- An instrument's door swings up and back under this hood. Users reach in below its lower edge to load racks.
- Datum: x forward from the instrument's rear face, y right from its middle, z up from the bench.
- Outer contour, in line with the column beside it: front radius 800 about x -314, z 169; nose radius 47; roof at 19° through x 0, z 451.5.
- Left: column partition, face at y -117.5. Right: side panel, inner face at y 253.5, lower edge at z 349.
- Rear roof sheet: ends 252 mm up the slope from x 0; gap 0.8 mm.
- Door: outer radius 405 about x 80, z 168; it turns 23° and must not touch.
- The hood carries no drive forces, but hands push on it. It is wiped with 70% ethanol.
- Quantity: 300 a year.

The hood spans 371 mm between partition and side panel, with nothing under its front edge. A plain 1.5 mm edge would be slack there, and sharp for hands reaching in. So the sheet is folded back at z 349 into a 16 mm hem, which stiffens the edge and takes the cut side away from the hand.

The door limits that hem. Its rear edge is at x 449.5, 411.5 mm from the door's pivot, so the 405 mm door passes with 6.5 mm to spare. A hem of more than 23 mm would meet it.

Above the hem, one sheet follows the 800 mm front, the 47 mm nose and the 19° roof up to the seam, so its lines run on into the column's.

It is steel DC01, laser-cut, rolled and bent, then welded to its neighbours and powder-coated. Rolls and brake make this shape without a large press tool. Long cut edges are broken by 0.25 mm.

The part in CadQuery (millimetres):

```python
"""Hood."""

from math import asin, cos, degrees, radians, sin, sqrt
import cadquery as cq

EDGE_BREAK = 0.25  # on the cut edges that a hand meets
SHEET, BEND, GAP = 1.5, 3, 0.4  # BEND is the outer radius
HALF = 255
REAR_TOP = 451.5
ROOF = 19
FRONT_C, FRONT_R, FRONT_ARC = cq.Vector(-314, 169), 800, (27.8, -8.8)
NOSE_R = 47
SEAM_C, SEAM_R = cq.Vector(-320, 168), 667
HOOD_HEM = 16
HOOD_Z = 349
MID, CHAMBER = 64, 363
LEFT = MID - CHAMBER / 2


def way(angle):
    return cq.Vector(cos(radians(angle)), sin(radians(angle)))


def meet(p, a, q, b):
    """Where the line through p at angle a meets the line through q at angle b."""
    return p + way(a) * ((q - p).cross(way(b)).z / way(a).cross(way(b)).z)


EAVE = cq.Vector(0, REAR_TOP)
UNDER_EAVE = EAVE + way(ROOF - 90) * BEND
SEAM_ALONG = (SEAM_C - UNDER_EAVE).dot(way(ROOF)) + sqrt(SEAM_R**2 - (SEAM_C - UNDER_EAVE).dot(way(ROOF + 90)) ** 2)
SEAM_TOP = EAVE + way(ROOF) * (SEAM_ALONG + GAP)


def front_level(a, z):
    """Where the front's tangent at angle a reaches the height z."""
    return meet(FRONT_C + way(a) * FRONT_R, a + 90, cq.Vector(0, z), 0)


end = degrees(asin((HOOD_Z + 8 - FRONT_C.y) / FRONT_R))
hem = front_level(end, HOOD_Z) - cq.Vector(HOOD_HEM, 0)
bend_c = meet(cq.Vector(0, HOOD_Z + BEND), 0, FRONT_C + way(end) * (FRONT_R - BEND), end + 90)
nose_c = meet(
    EAVE + way(ROOF - 90) * NOSE_R, ROOF,
    FRONT_C + way(FRONT_ARC[0]) * (FRONT_R - NOSE_R), FRONT_ARC[0] + 90,
)

# centre, outer radius, start and end angle of each bend, from the hem to the roof
bends = [
    (bend_c, BEND, -90, end),
    (FRONT_C, FRONT_R, end, FRONT_ARC[0]),
    (nose_c, NOSE_R, FRONT_ARC[0], ROOF + 90),
]


def bend_to(section, c, r, a, b):
    """A straight line to the start of a bend, then its arc from angle a to angle b."""
    start = c + way(a) * r
    return section.lineTo(start.x, start.y).threePointArc(c + way((a + b) / 2) * r, c + way(b) * r)


# the outer line up to the seam, then the inner line back to the hem
section = cq.Workplane("XZ", origin=(0, HALF - SHEET, 0)).moveTo(hem.x, hem.y)
for c, r, a, b in bends:
    section = bend_to(section, c, r, a, b)
seam_inner = SEAM_TOP + way(ROOF - 90) * SHEET
section = section.lineTo(SEAM_TOP.x, SEAM_TOP.y).lineTo(seam_inner.x, seam_inner.y)
for c, r, a, b in reversed(bends):
    section = bend_to(section, c, r - SHEET, b, a)
hood = section.lineTo(hem.x, hem.y + SHEET).close().extrude(HALF - SHEET - LEFT)

# break the cut edges of both skins, but not the short ones across the sheet
result = (
    hood.faces("<Y or >Y or <X or -X")
    .edges()
    .filter(lambda e: e.Length() > 1.5 * SHEET)
    .chamfer(EDGE_BREAK)
)
```
